The hollow spindle of a fire monitor's swivel passes 20 L/s and carries the pipe above it. Heights are from the inlet face. Everything goes on from the lower end:

- two O-rings 60 × 3 at 4.5 and 11, in a bush bored 60 up to 16;
- locknut M62 × 1.5, 20 to 29;
- worm wheel, bore 63 H7, 29 to 58, with two opposite keys 10 × 6 × 28 centred at 44;
- spacer to 62;
- ball bearings, bore 65, at 62 to 72 and 152 to 162, with a spacer bored 65.15 between;
- O-ring 69 × 3 at 184, in a fixed cover bored 70.4;
- steel sensor ring, bore 71 H7, 193 to 202, turned by its fit alone down to −25 °C.

A stainless 304 pipe, 66 × 3, butts on at 212. Torque peaks at 150 N·m. The jet pushes sideways with 1,000 N at 473. Pressure reaches 1.2 MPa. Yearly need: 120.

It is wetted inside and welded to 304 pipe, so it is turned from 304. All seats are cut in one chucking to run true, and the keyways are milled afterwards.

The order of assembly sets the profile. The seats only grow from the nose: 59.8 for the seals, M62, 62.95 for the wheel, 65.01 for the bearings, 70 under the dust seal and 71.09 for the sensor ring, which stops at a 74 mm collar. Between the bearings the shaft drops to 64.6, so the upper bearing isn't forced along its whole length.

The bore is 50 mm and opens to 56 at the weld, where a short spigot centres the pipe. At the pipe weld, the weakest section, the jet gives 1,000 × 261 mm = 261 N·m, or 29 MPa on 66 over 60 mm. Peak torque puts 2.4 kN on each key, about 46 MPa on its side. The sensor ring's fit is at least 0.03 mm tight, and frost takes less than 0.02 of that.

The part in CadQuery (millimetres):

```python
"""Spindle."""

import cadquery as cq

LEAD_IN = 0.5  # chamfer on spigots, seats and shaft ends
TIGHT, SLIP, SEAT = 0.03, 0.05, 0.01  # on the diameter: press fit, spigot, bearing seat
PIPE_D = 66
PIPE_WALL = 3
PIPE_BORE = PIPE_D - 2 * PIPE_WALL
BORE = 50  # through the swivels
WELD_SPIGOT_D, WELD_SPIGOT_BORE, WELD_SPIGOT_H = PIPE_BORE - 0.2, 56, 2  # it centres the pipe on a turned end for welding
MAIN_BEARING = (65, 85, 10, 72)  # 61813
NOSE_D = 60
NOSE_PLAY = 0.2
UPPER_Z = 152
SPINDLE_END, SPINDLE_NECK_D, SPINDLE_COLLAR_D = 212, 68, 74
NOSE_END, RELIEF_Z, RELIEF_D, WHEEL_SEAT_D, LAND_D = 18, (26.5, 29.5), 59.7, 63, 70
NUT_THREAD = 62
WAIST_D, WAIST_Z = 64.6, (76, 148)
KEY, KEY_DEPTH, KEY_Z, KEY_ANGLES = (10, 6, 28), 3.5, 44, (90, 270)  # DIN 6885, low form
WHEEL_HUB_TOP = 58
RING_Z, RING_TOP, RING_BORE = 193, 202, 71
RING_SEAT = RING_BORE + 3 * TIGHT  # H7/s7: the fit alone turns the ring, and still grips the stainless spindle in frost


def steps(start, *lengths):
    """Half section of a round body from z = start: (d, to z) for a cylinder, (d, d, to z) for a cone."""
    corners, z = [(0, start)], start
    for *diameters, end in lengths:
        corners += [(diameters[0] / 2, z), (diameters[-1] / 2, end)]
        z = end
    return cq.Workplane("XZ").polyline(list(dict.fromkeys([*corners, (0, z)]))).close()


def rims(piece, *wanted):
    """The round edges (d, z) of a piece."""
    return piece.edges("%CIRCLE").filter(
        lambda e: any(abs(2 * e.radius() - d) < 0.2 and abs(e.Center().z - z) < 0.01 for d, z in wanted)
    )


def make_key(width, height, length):
    """A round-ended parallel key that lies along z, its back on the floor of the keyway."""
    return (
        cq.Workplane("YZ", origin=(WHEEL_SEAT_D / 2 - KEY_DEPTH, 0, KEY_Z))
        .slot2D(length, width, 90)
        .extrude(height)
    )


nose, seat, ring_seat, width = NOSE_D - NOSE_PLAY, MAIN_BEARING[0] + SEAT, RING_SEAT, MAIN_BEARING[2]
end = SPINDLE_END + WELD_SPIGOT_H

spindle = steps(
    0,
    (nose, NOSE_END),
    (nose, NUT_THREAD, NOSE_END + 1),
    (NUT_THREAD, RELIEF_Z[0]),
    (RELIEF_D, RELIEF_Z[1]),
    (WHEEL_SEAT_D - SLIP, WHEEL_HUB_TOP + 1),
    (seat, WAIST_Z[0]),
    (seat, WAIST_D, WAIST_Z[0] + 2),
    (WAIST_D, WAIST_Z[1] - 2),
    (WAIST_D, seat, WAIST_Z[1]),
    (seat, UPPER_Z + width),
    (LAND_D, RING_Z - 1),
    (LAND_D, ring_seat, RING_Z),
    (ring_seat, RING_TOP),
    (SPINDLE_COLLAR_D, RING_TOP + 2),
    (SPINDLE_NECK_D, SPINDLE_END - 2),
    (SPINDLE_NECK_D, PIPE_D - 1, SPINDLE_END),
    (WELD_SPIGOT_D, end),
).revolve(360, (0, 0, 0), (0, 1, 0))
bore = steps(0, (BORE, RING_Z), (BORE, WELD_SPIGOT_BORE, end)).revolve(360, (0, 0, 0), (0, 1, 0))
spindle = spindle.cut(bore)

spindle = rims(spindle, (nose, 0), (LAND_D, UPPER_Z + width)).chamfer(1)
spindle = rims(spindle, (seat, WHEEL_HUB_TOP + 1), (BORE, 0), (WELD_SPIGOT_D, end)).chamfer(LEAD_IN)

for angle in KEY_ANGLES:
    spindle = spindle.cut(make_key(*KEY).rotate((0, 0, 0), (0, 0, 1), angle))

result = spindle
```
